The lid closes an optics housing against dust and is opened only by the maker. It should look like part of the box, with nothing standing above the rim.

Datum is the middle of the housing's top, x along its length, in mm. The housing has a step 155.4 x 81.4 with 9.2 mm corners, 2 deep. M2 threads, 6 deep, are at (-73, ±34) and (73, ±32.5). Three screw wells, 7.5 in diameter, open upward at (-71.5, 0) and (72, ±25). A key and the M4 screws, with 7 mm heads, must pass through the closed lid there. The wells don't connect with the optics chamber. There is no load but handling, at 15 to 30 °C in a clean room. 150 a year.

Flush on a 2 mm step means a 2 mm plate. I mill it from 6061-T6, the housing's likely alloy for an even anodised colour, in one clamping with all its holes.

The outline is 155.1 x 81.1 mm. That leaves a 0.15 mm seam all round, narrow enough to hide and wide enough for the coating and for lifting the lid out. Dust would have to turn the corner of the step to get in.

Countersunk M2 screws keep the top flat. Their 4.5 mm countersinks go 1.05 mm deep, so nearly half the thickness stays under the heads.

Three 7.5 mm holes match the wells, so screws and key pass straight through. A 0.3 mm chamfer takes off their sharp edge. Since the wells are separate from the chamber, these holes need no plugs.

The part in FreeCAD (millimetres):

```python
"""Lid. The origin is the middle of its underside, 2 mm below the housing's top; z points up."""

import FreeCAD as App
import Part
from FreeCAD import Vector

BREAK = 0.3
CLEAR = {2: 2.4, 3: 3.4, 4: 4.5, 6: 6.6}
COUNTERBORE = {3: 6, 4: 7.5}
COUNTERSINK = {2: 4.5, 3: 6.8}
HEAD_L = 157
HEAD_W = 83
HEAD_R = 10
RIM, LID_T, SEAM = 0.8, 2, 0.15
LID_SCREWS = [(-73, -34), (-73, 34), (73, 32.5), (73, -32.5)]
WELLS, WELL_D = [(-71.5, 0), (72, 25), (72, -25)], COUNTERBORE[4]


def level(points, z):
    return [Vector(x, y, z) for x, y in points]


def countersunk_hole(radius, sink_radius):
    """Through hole with a 90 degree countersink, its bottom at the origin."""
    sink = sink_radius - radius
    hole = Part.makeCylinder(radius, LID_T - sink)
    return hole.fuse(Part.makeCone(radius, sink_radius, sink, Vector(0, 0, LID_T - sink)))


inset = RIM + SEAM
length, width = HEAD_L - 2 * inset, HEAD_W - 2 * inset
lid = Part.makeBox(length, width, LID_T, Vector(-length / 2, -width / 2, 0))
corners = [e for e in lid.Edges if e.BoundBox.ZLength > LID_T / 2]
lid = lid.makeFillet(HEAD_R - inset, corners)

well = countersunk_hole(WELL_D / 2, WELL_D / 2 + BREAK)
screw = countersunk_hole(CLEAR[2] / 2, COUNTERSINK[2] / 2)
for p in level(WELLS, 0):
    lid = lid.cut(well.translated(p))
for p in level(LID_SCREWS, 0):
    lid = lid.cut(screw.translated(p))

result = lid.removeSplitter()
Part.show(result)
```
